A twist-on mixer attachment needs small buffers that take up its vertical play. Each sits in a 4.5 mm hole through a plastic flange 2.8 mm thick and is fitted by hand from below, without glue. The space above the flange is open. Below it, the mixer's metal head comes to rest 3.3 mm away, where hard stops land. By then the buffer should press with roughly 5 to 7 N, and the head must slide across it through an eighth of a turn without tearing it out. It is shaken at up to 42 Hz, at 4 to 40 °C, and meets water, detergent and 70% ethanol. Four go on each attachment, so 12,000 a year.

A dome suits a surface that slides across it, since it has no edge to catch. I make it half a sphere of 4 mm radius, so it stands 4 mm below the flange and is squeezed 0.7 mm when the stops land. In EPDM of about 50 Shore A that should give the 5 to 7 N asked for, which is to be tested. EPDM also stands up to water and ethanol.

The neck fills the hole, 4.5 mm across and 2.8 mm long. Above it a barb 5.6 mm across overlaps the hole by 0.55 mm all round. The barb is 3 mm high, and its tip is chamfered by 1.5 mm so that it can be worked through.

It is compression moulded with the parting along its axis, so dome, neck and barb all release without an undercut.

The model, in FreeCAD:

```python
"""Damper."""

import FreeCAD as App
import Part
from FreeCAD import Vector

FOOT_FLANGE = 2.8
DAMPER_DOME = 4
DAMPER_NECK = 4.5
BARB_D = 5.6
BARB_H = 3

# lower half of the sphere
dome = Part.makeSphere(DAMPER_DOME, Vector(0, 0, 0), Vector(0, 0, 1), -90, 0, 360)
neck = Part.makeCylinder(DAMPER_NECK / 2, FOOT_FLANGE)

barb = Part.makeCylinder(BARB_D / 2, BARB_H, Vector(0, 0, FOOT_FLANGE))
top = [e for e in barb.Edges if e.BoundBox.ZMin > FOOT_FLANGE + BARB_H / 2]
barb = barb.makeChamfer(BARB_H / 2, top)

result = dome.multiFuse([neck, barb]).removeSplitter()
Part.show(result)
```
